A plastic hand grip on a robot's tool end needs a stiff core. Measure outward from the tool axis, and up or down from the grip's middle plane, with the tool side positive. The core bolts to a ring 96 mm across by two M4 threads, 8 mm either side of centre at +5.5 mm; a 4.5 mm lead hole lies at 0. The grip's inside is 54 mm wide at the ring and 52.9 mm at 65 mm out, and its ribs bear at +13 and -13 mm. The grip is screwed on with M2: one screw in each side at 46 mm out, and two on the tool side at 47 mm, 22 mm off centre. A circuit board reaching from 56 to 78 mm out rests at -3 mm, on two M2.5 screws 60 mm out and 12 mm off centre. People push with 200 N toward the tool, 74 mm out. Yearly need: 1,000.

The push acts 74 - 48 = 26 mm outside the ring, which makes 5.2 N m. The core tips about its tool-side edge, 7.5 mm from the M4 screws, so each screw takes about 350 N. That is small for M4, but it would creep loose in plastic, so the part is milled from 6061.

It is a saddle 26 mm high, to meet the ribs, with a hollow of 48 mm radius that fits the ring across its whole width. At the middle it is 7 mm thick, and the M4 heads are countersunk into its flat front. Its sides follow the grip's taper with 0.1 mm of play, so the side screws pull the plastic onto metal without bending it.

A 5 mm shelf runs out to 65 mm and carries the board's two screws; the board overhangs from there. Saddle and shelf are reached by the cutter from above and below, and the holes are drilled in a jig.

The part in FreeCAD (millimetres):

```python
"""Handle bracket. A saddle on the tool ring, with a shelf for the key board. The grip's middle plane lies at z = 47, and the tool side is up."""

import FreeCAD as App
import Part
from FreeCAD import Vector

TOOL_R = 48
HANDLE_Z = 47
KEY_LEAD_HOLE = 4.5
HANDLE_WALL = 2
HANDLE_ROWS = [(36, 58, 37), (50, 57.5, 35), (86, 56, 15)]
BRACKET_H, BRACKET_X, BRACKET_SCREW = 26, 55, (8, 5.5)
UNDER_SCREW = (47, 22)  # x and y on the grip's tool side
SHELF_X, SHELF_TOP, SHELF_T, SHELF_SCREW = 65, -3, 5, (60, 12)
HANDLE_SCREW_X = 46
METRIC = {2: (0.4, 2.4, 3.8, 1.5), 2.5: (0.45, 2.9, 4.5, 2), 3: (0.5, 3.4, 5.5, 2.5), 4: (0.7, 4.5, 7, 3), 5: (0.8, 5.5, 8.5, 4), 6: (1, 6.6, 10, 5), 8: (1.25, 9, 13, 6), 10: (1, 11, 16, 8)}  # M10 has the fine pitch
SUNK_HEAD, SUNK_BELOW = 2.24, 0.2  # ISO 10642
DOWN = Vector(0, 0, -1)


def drilled(at, along, d, depth, mouth=None):
    """What the drills, taps and countersinks take away."""
    r = d / 2
    corners = [(0, -0.3), *(mouth or [(r, -0.3)]), (r, depth), (0, depth + 0.6 * r), (0, -0.3)]
    section = Part.Face(Part.makePolygon([Vector(x, 0, z) for x, z in corners]))
    cutter = section.revolve(Vector(0, 0, 0), Vector(0, 0, 1), 360)
    cutter.Placement = App.Placement(at, App.Rotation(Vector(0, 0, 1), along))
    return cutter


def tapped(at, along, m, length):
    """A thread of that length, drilled two pitches deeper."""
    d = round(m - METRIC[m][0], 2 if m < 3 else 1)
    return drilled(at, along, d, length + 2 * METRIC[m][0], [(m / 2, -0.3), (m / 2, length), (d / 2, length)])


def sunk(at, along, m, length):
    d = METRIC[m][1]
    sink = SUNK_HEAD * m + 2 * SUNK_BELOW
    return drilled(at, along, d, length, [(sink / 2 + 0.3, -0.3), (d / 2, sink / 2 - d / 2)])


OUTWARD = Vector(1, 0, 0)


def bracket_screws(x):
    return [Vector(x, side * BRACKET_SCREW[0], HANDLE_Z + BRACKET_SCREW[1]) for side in (-1, 1)]


def handle_side(x):
    """Half the handle's width at x."""
    (x0, w0, _), (x1, w1, _) = HANDLE_ROWS[:2] if x < HANDLE_ROWS[1][0] else HANDLE_ROWS[1:]
    return (w0 + (w1 - w0) * (x - x0) / (x1 - x0)) / 2


def shelf_screws(z):
    return [Vector(SHELF_SCREW[0], side * SHELF_SCREW[1], z) for side in (-1, 1)]


def under_screws(z):
    return [Vector(UNDER_SCREW[0], side * UNDER_SCREW[1], z) for side in (-1, 1)]


def bracket_side(x):
    return handle_side(x) - HANDLE_WALL - 0.1


def handle_bracket_holes():
    return [
        *(sunk(at, -OUTWARD, 4, 8) for at in bracket_screws(BRACKET_X)),
        drilled(Vector(BRACKET_X, 0, HANDLE_Z), -OUTWARD, KEY_LEAD_HOLE, 8),
        *(tapped(Vector(HANDLE_SCREW_X, side * bracket_side(HANDLE_SCREW_X), HANDLE_Z), Vector(0, -side, 0), 2, 4.7) for side in (-1, 1)),
        *(tapped(at, DOWN, 2.5, SHELF_T + 1) for at in shelf_screws(HANDLE_Z + SHELF_TOP)),
        *(tapped(at, DOWN, 2, 6.5) for at in under_screws(HANDLE_Z + BRACKET_H / 2)),
    ]


bottom = HANDLE_Z - BRACKET_H / 2
corners = [Vector(x, side * bracket_side(x), bottom) for x, side in ((HANDLE_ROWS[0][0], -1), (SHELF_X, -1), (SHELF_X, 1), (HANDLE_ROWS[0][0], 1))]
bracket = Part.Face(Part.makePolygon(corners + corners[:1])).extrude(Vector(0, 0, BRACKET_H))

tool = Part.makeCylinder(TOOL_R, BRACKET_H, Vector(0, 0, bottom))
tool.rotate(Vector(0, 0, 0), Vector(0, 0, 1), 180)  # the seam lies away from the saddle
bracket = bracket.cut(tool)

for z in (SHELF_TOP, SHELF_TOP - SHELF_T - BRACKET_H):
    bracket = bracket.cut(Part.makeBox(SHELF_X, 2 * TOOL_R, BRACKET_H, Vector(BRACKET_X, -TOOL_R, HANDLE_Z + z)))

for hole in handle_bracket_holes():
    bracket = bracket.cut(hole)

result = bracket
Part.show(result)
```
